- Outer skin of a wafer pod's door. It encloses the latches and stiffens the door against 104 N of gas pressure plus 58 N from wafers.
- Datum: door's middle, seen from outside; depths from the outer face, in mm.
- Housing: opening 359 x 301, corners R14. Twenty screw bosses end 5.5 deep, at (±60, ±106, ±170; ±60) and (±30, ±106; ±141). Its rim is notched at x = ±129, 21 wide above and 29 below. The bosses take 3.5 x 13 thread-forming screws, with heads 6.6 across and 2.9 high.
- Cams at (±129, 0): hubs 19 across, ending 2.8 deep. Arms slide vertically from them, 3.6 deep.
- Port keys enter upright through 14 x 5.3 slots at the hubs, then turn 90°.
- Port pins, 9 across, need 12 of depth at (-70, 105) and (70, -105). Suction cups seal round them. Housing sockets there are 13.7 wide; the lower is 16.7 long, toward the other.
- Wash water must drain; drying at 60 °C.
- 50,000 a year.

This plate closes the latch tray, guides what moves in it and gives the port a face to hold. Injection-moulded PC forms all of that in one piece, at a price that suits its size.

The skin is 2.5 thick. Twenty screws tie it to the housing, so the two bend together as a box. Their heads sit in recesses 3.3 deep, below the face.

Closed cups take the port's pins, so no air leaks in under the suction cups. The nearest screw recess is 42 from a pin's axis. One cup is round; the other is a slot 3 longer that points at it, which allows for error in the pins' spacing. Outside, the cups fit the housing's sockets with 0.1 of play and so locate the cover.

Rings 19.3 across inside guide the cam hubs. Low pads hold the arms down with 0.3 of play. Tabs close the notches in the rim, and cut-outs near the corners drain the door.

The model, in CadQuery:

```python
"""Door cover. x and y run from the door's middle, z outward from the door's inner face; the outer face lies at z = 18.6."""

from math import atan2, degrees, radians, tan
import cadquery as cq

DRAFT = 1
FIT_DRAFT = 0.6
PLATE = 3
RIB = 2
CLEAR = 4.4
DOOR = (365, 307, 17)
DOOR_T = 18.6
COVER_T = 2.5
KEY_X, KEY_SLOT, PIN_HOLE, PIN_DEPTH, REGISTER, LEAD_IN = 129, (14, 5.3), 9.5, 12, (70, -105), 0.7
HUB_D = 19
ARM_Z = 11
ARM_T = 4
GUIDE_Y = 52
PLAY = 0.3
ARM_W, TIP_W = (20, 16), (20, 28)  # upper and lower arms differ, so that a door that is upside down can't be latched
GRID_X, GRID_Y, RIM_SCREW_X = (30, 60, 106), (60, 141), 170  # the housing's ribs; the cover is screwed on where they cross
COVER_Z = DOOR_T - COVER_T
COVER_SEAT = DOOR_T - 3.3
KEYS = [(KEY_X, 0), (-KEY_X, 0)]
COVER_SCREWS = [(u * x, v * y) for xs, y in zip(((*GRID_X[1:], RIM_SCREW_X), GRID_X[::2]), GRID_Y) for x in xs for u in (1, -1) for v in (1, -1)]


def grown(outline, by):
    width, height, radius = outline
    return width + 2 * by, height + 2 * by, radius + by


def level(z):
    return cq.Workplane("XY", origin=(0, 0, z))


def placed(body, points):
    """Copies of a body at those points."""
    return cq.Workplane("XY").pushPoints(points).eachpoint(lambda loc: body.val().moved(loc))


def boss(d, z0, z1, draft=DRAFT):
    """A round boss or pocket, d across at z0, that narrows toward z1."""
    lean = abs(z1 - z0) * tan(radians(draft))
    return level(z0).circle(d / 2).workplane(offset=z1 - z0).circle(d / 2 - lean).loft()


def oblong(length, width, z0, z1, draft=DRAFT):
    """An oblong boss or pocket with that outline at z0, that narrows toward z1."""
    lean = abs(z1 - z0) * tan(radians(draft))
    return (
        level(z0)
        .slot2D(length, width)
        .workplane(offset=z1 - z0)
        .slot2D(length - 2 * lean, width - 2 * lean)
        .loft()
    )


def ring(r0, r1, z0, z1):
    """A round rib, r0 to r1 at z0, that thins toward z1."""
    lean = abs(z1 - z0) * tan(radians(FIT_DRAFT))
    return (
        cq.Workplane("XZ")
        .polyline([(r0, z0), (r1, z0), (r1 - lean, z1), (r0 + lean, z1)])
        .close()
        .revolve(360, (0, 0, 0), (0, 1, 0))
    )


def pin_cups(wall, z0, z1, draft=FIT_DRAFT):
    """The slot and the hole for the port's registration pins, that far outside their skin. The slot points at the hole."""
    x, y = REGISTER
    d = PIN_HOLE + 2 * wall
    slot = oblong(d + 3, d, z0, z1, draft).rotate((0, 0, 0), (0, 0, 1), degrees(atan2(y, x)))
    return slot.translate((x, y, 0)).add(boss(d, z0, z1, draft).translate((-x, -y, 0)))


arm_top, cup_floor = ARM_Z + ARM_T + PLAY, DOOR_T - PIN_DEPTH
width, height, radius = grown(DOOR, -PLATE - PLAY)
slot_x, slot_y = reversed(KEY_SLOT)

cover = level(COVER_Z).rect(width, height).extrude(COVER_T).edges("|Z").fillet(radius)

# notches at the corners drain the door
cover = cover.cut(level(COVER_Z).rarray(DOOR[0] - 50, DOOR[1] - 2 * PLATE, 2, 2).circle(5).extrude(COVER_T))

# tabs that close the rim's notches
for side, tip in zip((1, -1), TIP_W):
    tabs = [(x, side * (DOOR[1] / 2 - 3)) for x, _ in KEYS]
    cover = cover.union(level(COVER_Z).pushPoints(tabs).rect(tip, 6).extrude(COVER_T))

cover = cover.cut(level(COVER_Z).pushPoints(KEYS).rect(slot_x, slot_y).extrude(COVER_T))
lead_in = (
    level(DOOR_T)
    .rect(slot_x + 2 * LEAD_IN, slot_y + 2 * LEAD_IN)
    .workplane(offset=-LEAD_IN)
    .rect(slot_x, slot_y)
    .loft()
)
cover = cover.cut(placed(lead_in, KEYS))
cover = cover.union(placed(ring((HUB_D + PLAY) / 2, HUB_D / 2 + 1.8, COVER_Z, COVER_Z - 2), KEYS))

# pads over the arms
pads = [(x, s * y) for x, _ in KEYS for y in (GUIDE_Y - 8, DOOR[1] / 2 - 2) for s in (1, -1)]
cover = cover.union(level(arm_top).pushPoints(pads).rect(min(ARM_W), RIB).extrude(COVER_Z - arm_top))

# closed, in a plain face for the suction cups
cover = (
    cover.union(pin_cups(RIB, COVER_Z, cup_floor - RIB))
    .cut(pin_cups(0, DOOR_T, cup_floor))
    .cut(pin_cups(LEAD_IN, DOOR_T, DOOR_T - 1, 45))
)

cover = (
    cover.union(placed(boss(11.5, COVER_Z, COVER_Z - PLATE), COVER_SCREWS))
    .cut(placed(boss(7.2, DOOR_T, COVER_SEAT), COVER_SCREWS))
    .cut(level(COVER_Z - PLATE).pushPoints(COVER_SCREWS).circle(CLEAR / 2).extrude(PLATE))
)

result = cover
```
